Two floor sensors watch for stairs ahead of a robot's wheels, one 28° to the left of straight ahead and one 28° to the right. One bracket design must serve both, 300 a year.

Work in the upright plane of the sight line, with distances from the robot's axis and heights from the floor. The sensor must see the floor 824 mm out, through a window whose middle is 223 mm out and 604 mm high. It is 20 × 12 × 12 mm and weighs 5 g. Its eye is in its front face, between two ears with 3.4 mm holes 30 mm apart.

The bracket hangs from a deck whose underside is 668 mm high. The deck has 5.5 mm holes 116 mm out, 10 mm to either side of the plane, and is 5 mm thick. A shell ledge reaches down to 654 mm; stay within 135 mm of the axis above that height. Aim must survive door sills.

The sight line falls 604 mm over 824 − 223 = 601 mm, so the sensor must look down at 45°. The bracket's last leg is bent to that angle, and the aim comes from the press brake instead of an adjustment.

It is a 40 mm strip of 3 mm steel S235, laser cut, bent three times and zinc plated. A foot lies under the deck. The strip drops at 132 mm, inside the ledge's limit, then runs outward with its underside at 616.5 mm. The last leg rises at 45°. The eye hole is 17 mm along it, 194 mm out and 630 mm high, and 194 + 630 = 824 mm.

The sensor looks through an 8 mm hole from behind and is held by two M3 threads. The foot has two M4 threads, for screws from above. The 3 mm thickness gives those threads four turns and keeps the aim stiff. The strip is symmetrical, so one part fits both sides.

CAD program (build123d, mm):

```python
"""Side lookout bracket."""

import math
from functools import cache
from build123d import *

FLOOR_SENSOR_HOLES = 30
FLOOR_EYE_D = 8
WAIST_Z = 668
SHELF_T = 2
SHELF_Y = (60, 126, 198)
LOOKOUT_T, LOOKOUT_W, LOOKOUT_KNEE, LOOKOUT_LEG, LOOKOUT_HOLE, LOOKOUT_DIP = 3, 40, (182, 618), 26, 17, 45  # its sensor sees the floor 824 from the robot's axis
SIDE_LOOKOUT_FOOT = (110, 132)
SIDE_LOOKOUT_HOLES = (20, 116)
LOOKOUT_Y = SHELF_Y[1] + (SHELF_T + LOOKOUT_T) / 2
LOOKOUT_PATH = [(LOOKOUT_Y, LOOKOUT_KNEE[1] + LOOKOUT_LEG), (LOOKOUT_Y, LOOKOUT_KNEE[1]), LOOKOUT_KNEE,
                (LOOKOUT_KNEE[0] + LOOKOUT_LEG * math.sin(math.radians(LOOKOUT_DIP)), LOOKOUT_KNEE[1] + LOOKOUT_LEG * math.cos(math.radians(LOOKOUT_DIP)))]
SIDE_LOOKOUT_PATH = [*((r, WAIST_Z - LOOKOUT_T / 2) for r in SIDE_LOOKOUT_FOOT), (SIDE_LOOKOUT_FOOT[1], LOOKOUT_KNEE[1]), *LOOKOUT_PATH[2:]]
LEFT = (-1, 0, 0)
FRONT = (0, 1, 0)
SIDES = (-1, 1)
CUT = Mode.SUBTRACT
FROM_FOOT, FROM_TOP = (Align.CENTER, Align.CENTER, Align.MIN), (Align.CENTER, Align.CENTER, Align.MAX)


def grid(size, centre=(0, 0)):
    """The corners of a rectangle; two points if one side is 0."""
    return sorted({(centre[0] + i * size[0] / 2, centre[1] + j * size[1] / 2) for i in SIDES for j in SIDES})


def facing(turn, radius, z, lean=0):
    """A place on a round wall: Z out of it, Y up along it."""
    return Rot(0, 0, turn - 90) * Pos(0, radius, z) * Rot(lean, 0, 0) * Plane(origin=(0, 0, 0), x_dir=LEFT, z_dir=FRONT).location


def rod(d, z0, z1, spots=((0, 0),), mode=Mode.ADD):
    with Locations(*[(x, y, z0) for x, y in spots]):
        Cylinder(d / 2, z1 - z0, align=FROM_FOOT, mode=mode)


def drill(places, d, depth, mode=CUT):
    with Locations(*places):
        Cylinder(d / 2, depth, align=FROM_TOP, mode=mode)


def bent(path, thick, radius, width, y=None):
    """Sheet along a middle line in X and Z, with its inside bend radius, or one for each bend."""
    radii = radius if isinstance(radius, tuple) else [radius] * len(path)
    line = [Vector(*p) for p in path]
    ways = [(b - a).normalized() for a, b in zip(line, line[1:])]
    pairs = list(zip([ways[0], *ways], [*ways, ways[-1]]))
    mitres = [Vector(-(u + v).Y, (u + v).X) / (1 + u.dot(v)) * thick / 2 for u, v in pairs]
    with BuildSketch(Plane.XZ.offset(-(-width / 2 if y is None else y))) as section:
        Polygon(*[p - m for p, m in zip(line, mitres)], *[p + m for p, m in zip(line, mitres)][::-1], align=None)
        for p, m, (u, v), r in zip(line[1:-1], mitres[1:], pairs[1:], radii):
            inward = m * math.copysign(1, u.cross(v).Z)
            fillet(section.vertices().sort_by_distance(p + inward)[0], r)
            fillet(section.vertices().sort_by_distance(p - inward)[0], r + thick)
    extrude(section.sketch, width, dir=FRONT)


SIDE_LOOKOUT_TAPS = grid((SIDE_LOOKOUT_HOLES[0], 0), (0, SIDE_LOOKOUT_HOLES[1]))
ACROSS = Rot(0, 0, 90)  # turns a bent piece's X to the robot's Y
LOOKOUT = facing(90, *LOOKOUT_KNEE, -LOOKOUT_DIP) * Pos(0, LOOKOUT_HOLE, -LOOKOUT_T / 2)


def lookout_arm(path):
    """It aims a floor sensor down through the window."""
    face = ACROSS.inverse() * LOOKOUT * Pos(0, 0, LOOKOUT_T)
    with BuildPart() as part:
        bent(path, LOOKOUT_T, LOOKOUT_T, LOOKOUT_W)
        drill([face], FLOOR_EYE_D, LOOKOUT_T)
        drill([face * Pos(side * FLOOR_SENSOR_HOLES / 2, 0, 0) for side in SIDES], 3, LOOKOUT_T)
    return part.part


@cache
def make_side_lookout_bracket():
    """It hangs under the waist deck."""
    with BuildPart() as part:
        add(lookout_arm(SIDE_LOOKOUT_PATH))
        rod(4, WAIST_Z - LOOKOUT_T, WAIST_Z, [(y, x) for x, y in SIDE_LOOKOUT_TAPS], CUT)
    return part.part


result = make_side_lookout_bracket()
```
